- Cables enter the hollow forearm of a robot from behind. This part holds their last clamp exactly on the forearm's roll axis, so that they twist and do not swing.
- Datum: midway between two M6 threads in a flat shelf; threads at x = ±22, y = 0; z up.
- Roll axis: parallel to x, at y = 41, z = 125.
- Clamp: 20 mm wide and 27 mm high, centred at x = 24. Its bore's centre lies 13.5 mm above its foot, which takes two M6 screws, 40 mm apart and square to the axis.
- A valve unit, 62 mm high, has its face at y = 36, and its regulator above that stands at y = 55. The clamp's screws cannot be reached once the part is in place.
- The cables twist 200° either way. Allow a pull of 50 N in any direction.
- Coolant splash.
- Yearly need: 3,000.

The clamp's foot must stand 41 − 13.5 = 27.5 mm ahead of the threads, upright, with its middle 125 mm above the shelf. One bend gives both faces, so the part is laser cut from 6 mm S235 plate and folded once. It is zinc plated against the splash.

The leg's outer face stands at y = 27.5, which leaves 8.5 mm to the valve unit. The leg is 156 mm high, so the middle of the upper clamp screw, at z = 145, lies 11 mm below the edge. Above its nut's 8.7 mm hole 6.65 mm of metal remain.

The worst pull is square to the leg: 50 × 125 = 6,250 N mm, which the foot carries to its screws. There the 68 mm width, less two 6.6 mm slots, has a modulus of 329 mm³, so the stress is 19 MPa. The thickness is there for stiffness. In 3 mm sheet the clamp would give way by 1 to 2 mm. That is little beside the slack of the cables, but too much beside the regulator: the clamp's top stands at y = 27.5 + 27 = 54.5, only 0.5 mm from it, and a pull that way would press the two together. Twice the thickness gives way an eighth as much, 0.25 mm at most, so the clamp stays free.

The foot's two slots are 6.6 mm wide and 11 mm long in y. They let the clamp move 2.2 mm either way, which is what an error of 1° in the bend shifts it by. A 0.5 mm feeler between clamp and regulator sets it on the axis before the foot's screws are tightened. These have washers, as a 10 mm head alone bears on too little beside a slot. All four screws are 16 mm long: 12 mm ones would reach only 2 mm past the leg into the clamp's nuts.

Self-clinching nuts sit on the leg's rear side. The clamp is screwed on from the front before the bracket goes in.

The part in build123d (millimetres):

```python
"""Elbow bracket."""

from collections import namedtuple
from build123d import *

Bolts = namedtuple("Bolts", "size length grip spots")  # grip: from the joint face to under the head
WAYS = {"+X": (1, 0, 0), "-X": (-1, 0, 0), "+Y": (0, 1, 0), "-Y": (0, -1, 0), "+Z": (0, 0, 1), "-Z": (0, 0, -1)}


def seat(way, x=0, y=0, z=0, turn=0):
    """A face that looks that way."""
    across = Vector(0, 1, 0) if "X" in way else Vector(1, 0, 0)
    return Plane((x, y, z), across.rotate(Axis((0, 0, 0), WAYS[way]), turn), WAYS[way])


def pair(pitch, x=0, y=0):
    return (x - pitch / 2, y), (x + pitch / 2, y)


ELBOW_RISE = 215
CLEARANCE = {3: 3.4, 4: 4.5, 5: 5.5, 6: 6.6, 8: 9, 10: 11, 12: 13.5, 16: 18}
COUNTERBORE = {3: 6.5, 4: 8, 5: 10, 6: 11, 8: 14.5, 10: 19, 12: 20, 16: 32}  # M10 and M16 take a washer
SHEET = 3
SHELF_PLATE = 6  # this part's own thickness, which keeps the clamp off the regulator
BRACKET_HEEL = 12
BRACKET_CORNER = 8
CLINCH_HOLE = {4: 5.4, 6: 8.7}
CLAMP_WALL = 4
SMALL_CLAMP_BOLTS = Bolts(6, 16, CLAMP_WALL, pair(40))
BRACKET_BOLTS = Bolts(6, 16, SHELF_PLATE + 1.6, pair(44))  # on washers of 1.6
STAY_EAR_AT, STAY_EAR, STAY_EAR_RISE = -22, (24, 30), 5  # an optional ear on the leg, which this part does without
SHELF = seat("+Z", z=90)
SHELF_BRACKET = (68, 27.5 - SHELF_PLATE, 156)
FOOT_SLOT = 11  # long enough to make up for 1 degree in the bend


def rod(plane, diameter, start, end, mode=Mode.ADD, spots=((0, 0),)):
    with BuildSketch(plane.offset(start)) as discs:
        with Locations(*spots):
            Circle(diameter / 2)
    extrude(discs.sketch, end - start, mode=mode)


def block(plane, width, height, corner, start, end, mode=Mode.ADD, spots=((0, 0),), taper=0):
    with BuildSketch(plane.offset(start)) as plan:
        with Locations(*spots):
            RectangleRounded(width, height, corner) if corner else Rectangle(width, height)
    extrude(plan.sketch, end - start, mode=mode, taper=taper)


def slab(plane, points, start, end, mode=Mode.ADD, taper=0):
    """Extrudes an outline of (u, v) or (u, v, corner radius)."""
    with BuildSketch(plane.offset(start)) as plan:
        Polygon(*[p[:2] for p in points], align=None)
        for point in points:
            if point[2:] and point[2]:
                fillet(plan.vertices().sort_by_distance((*point[:2], 0))[0], point[2])
    extrude(plan.sketch, end - start, dir=plane.z_dir, mode=mode, taper=taper)


def cleared(plane, bolts, thickness=0):
    """Clearance holes from the joint face up, counterbored where the piece is thicker than the grip."""
    rod(plane, CLEARANCE[bolts.size], 0, bolts.grip, Mode.SUBTRACT, bolts.spots)
    if thickness:
        rod(plane, COUNTERBORE[bolts.size], bolts.grip, thickness, Mode.SUBTRACT, bolts.spots)


def clinched(plane, bolts, thickness=SHEET):
    """Holes for self-clinching nuts behind a sheet."""
    rod(plane, CLINCH_HOLE[bolts.size], -thickness, 0, Mode.SUBTRACT, bolts.spots)


FRONT = seat("+X")


def angle_bracket(width, foot, height, leg_seat, leg_bolts, thickness=SHEET, ear=False, slot=0):
    """A bent bracket: its foot lies on z = 0 round the screws, its leg stands at y = foot."""
    with BuildPart() as bracket:
        slab(FRONT, [(-BRACKET_HEEL, 0), (foot + thickness, 0, 2 * thickness), (foot + thickness, height), (foot, height), (foot, thickness, thickness), (-BRACKET_HEEL, thickness)], -width / 2, width / 2)
        fillet(bracket.edges().filter_by(Axis.Y).group_by(Axis.Z)[-1], BRACKET_CORNER)
        if ear:
            block(seat("+Y", STAY_EAR_AT, foot, height + STAY_EAR_RISE - STAY_EAR[1] / 2), *STAY_EAR, BRACKET_CORNER, 0, thickness)
        if slot:  # the foot can be set along y
            with BuildSketch(Plane.XY):
                with Locations(*BRACKET_BOLTS.spots):
                    SlotOverall(slot, CLEARANCE[BRACKET_BOLTS.size], rotation=90)
            extrude(amount=thickness, mode=Mode.SUBTRACT)
        else:
            cleared(Plane.XY, BRACKET_BOLTS._replace(grip=thickness))
        clinched(leg_seat, leg_bolts, thickness)
    return bracket.part


SHELF_CLAMP_SEAT = seat("+Y", 24, SHELF_BRACKET[1] + SHELF_PLATE, ELBOW_RISE - SHELF.origin.Z, 90)

result = angle_bracket(*SHELF_BRACKET, SHELF_CLAMP_SEAT, SMALL_CLAMP_BOLTS, SHELF_PLATE, slot=FOOT_SLOT)
```
